Under a drone's power board, soldered pins at 22.2 V and up to 200 A stand close over a metal plate. A guard must keep stray screws and fingers away from them. Datum: plate surface, under the board's centre, y toward the tail.

- Board: 74 x 55 x 2, its underside at z = 7, on four hexagonal standoffs, 5.5 across flats, at (±32.5, ±23). Pins reach down to z = 6.
- Two heavy sockets stand out behind the board, with their undersides at z = 9. Each is held by an M3 screw from below the plate, at (-13.5, 38) and (15.5, 38).
- The guard must bear those sockets when a plug is pushed in or pulled.
- It goes on before the board.
- 200 a year, with no money for a mould.

The guard has to insulate, and 200 a year will not pay for a tool, so it is powder-printed in PA12.

It is a shallow tray with the board's own outline. The 1.5 mm walls rise 7 mm to the board's underside and close the gap all round. The floor is 1 mm thick, which leaves 5 mm of air below the pins. Four 6.8 mm holes drop over the standoffs, which measure 6.35 mm across corners, so the tray needs no screws of its own there.

Behind the tray two 12 mm pillars stand 9 mm high, level with the board's top. The overhanging sockets rest on them, and the screws pass through 3.4 mm holes in their middles. The screws then clamp socket, pillar and plate together, so most of the plug force goes into the plate and not into the solder. A 7 mm high neck joins each pillar to the tray.

CAD program (CadQuery, mm):

```python
"""Board guard. Shuts in the live pins under the power board, and bears the two sockets that stand out behind it."""

import cadquery as cq

CLEAR = {1.6: 1.8, 2: 2.2, 2.5: 2.7, 3: 3.2}
BOARD_CORNER = 2
STANDOFF = 7
POWER_Y, POWER_SIZE, POWER_T = 134, (74, 55), 2
POWER_HOLES = [(x, y) for x in (-32.5, 32.5) for y in (-23, 23)]
GUARD_WALL, GUARD_FLOOR, GUARD_HOLE, GUARD_PAD = 1.5, 1, 6.8, 12
SOCKET_SCREW = 18
INLET_AT = (-13.5, 20, 0)
ARMING_AT = (15.5, 20, 0)
SOCKET_SCREWS = [(x, POWER_Y + y + SOCKET_SCREW) for x, y, _ in (INLET_AT, ARMING_AT)]

w, length = POWER_SIZE
pads = [(x, y - POWER_Y) for x, y in SOCKET_SCREWS]

arms = (
    cq.Workplane("XY")
    .pushPoints([(x, y - SOCKET_SCREW / 2) for x, y in pads])
    .rect(GUARD_PAD, SOCKET_SCREW)
    .extrude(STANDOFF)
)
bosses = cq.Workplane("XY").pushPoints(pads).circle(GUARD_PAD / 2).extrude(STANDOFF + POWER_T)
screws = cq.Workplane("XY").pushPoints(pads).circle(CLEAR[3] / 2 + 0.1).extrude(STANDOFF + POWER_T)
cavity = (
    cq.Workplane("XY", origin=(0, 0, GUARD_FLOOR))
    .box(w - 2 * GUARD_WALL, length - 2 * GUARD_WALL, STANDOFF, centered=(True, True, False))
    .edges("|Z")
    .fillet(1)
)
power_holes = cq.Workplane("XY").pushPoints(POWER_HOLES).circle(GUARD_HOLE / 2).extrude(STANDOFF)

guard = (
    cq.Workplane("XY")
    .box(w, length, STANDOFF, centered=(True, True, False))
    .edges("|Z")
    .fillet(BOARD_CORNER)
    .union(arms)
    .union(bosses)
    .cut(screws)
    .cut(cavity)
    .cut(power_holes)
)

result = guard
```
